A brake and a position sensor stand on the back of an actuator and need a round wall against rain and knocks. It should come off by hand once the end lid is removed.

- Datum: the flat rear face of the actuator, where the wall starts.
- From that face a round rim stands 4.5 mm high, 81.9 mm outside, with a 1.5 mm cord O-ring in a groove 79.7 mm across.
- The lid has the same rim and O-ring, reaching from 33.5 to 38 mm. Its 85 mm flange begins at 38 mm and is held by posts inside, so the wall carries no clamping load.
- Between the rims, the parts inside reach a radius of 38.7 mm.
- The actuator is 85 mm wide here; don't stand out beyond it.
- 100 a year.

With no clamping load, the wall only has to stay round on two O-rings. A plain tube does that: 85 mm outside, flush with the actuator, and 82 mm inside, which slides over the 81.9 mm rims. That leaves a 1.5 mm wall and 2.3 mm of room around the parts inside.

The O-rings stand in gaps of (82 − 79.7) / 2 = 1.15 mm, so their 1.5 mm cord is squeezed 23%. Both ends of the bore have a 0.5 mm chamfer, so that the cord is pressed in and not cut.

The sleeve is 37.8 mm long, 0.2 mm short of the space. The lid can then seat on its posts without the sleeve holding it off. I turn it from 6061-T6 tube, which leaves little to cut away, and it needs no holes.

The model, in FreeCAD:

```python
"""Cover sleeve. Its axis is z, which runs to the rear; the actuator's rear face, where the wall starts, is at z = 97.5."""

import FreeCAD as App
import Part
from FreeCAD import Vector

LEAD_IN = 0.5
HALF = 42.5
BODY_END = 97.5
COVER_D = 2 * HALF
LID_SEAM = 135.5
COVER_ID = 82
COVER_PLAY = 0.2
COVER_AT, COVER_END = BODY_END, LID_SEAM - COVER_PLAY
COVER_CHAMFER = 0.2

outer, bore = COVER_D / 2, COVER_ID / 2

section = Part.Face(Part.makePolygon([
    Vector(bore + LEAD_IN, 0, COVER_AT),
    Vector(bore, 0, COVER_AT + LEAD_IN),
    Vector(bore, 0, COVER_END - LEAD_IN),
    Vector(bore + LEAD_IN, 0, COVER_END),
    Vector(outer - COVER_CHAMFER, 0, COVER_END),
    Vector(outer, 0, COVER_END - COVER_CHAMFER),
    Vector(outer, 0, COVER_AT + COVER_CHAMFER),
    Vector(outer - COVER_CHAMFER, 0, COVER_AT),
    Vector(bore + LEAD_IN, 0, COVER_AT),
]))

sleeve = section.revolve(Vector(0, 0, 0), Vector(0, 0, 1), 360)

result = sleeve
Part.show(result)
```
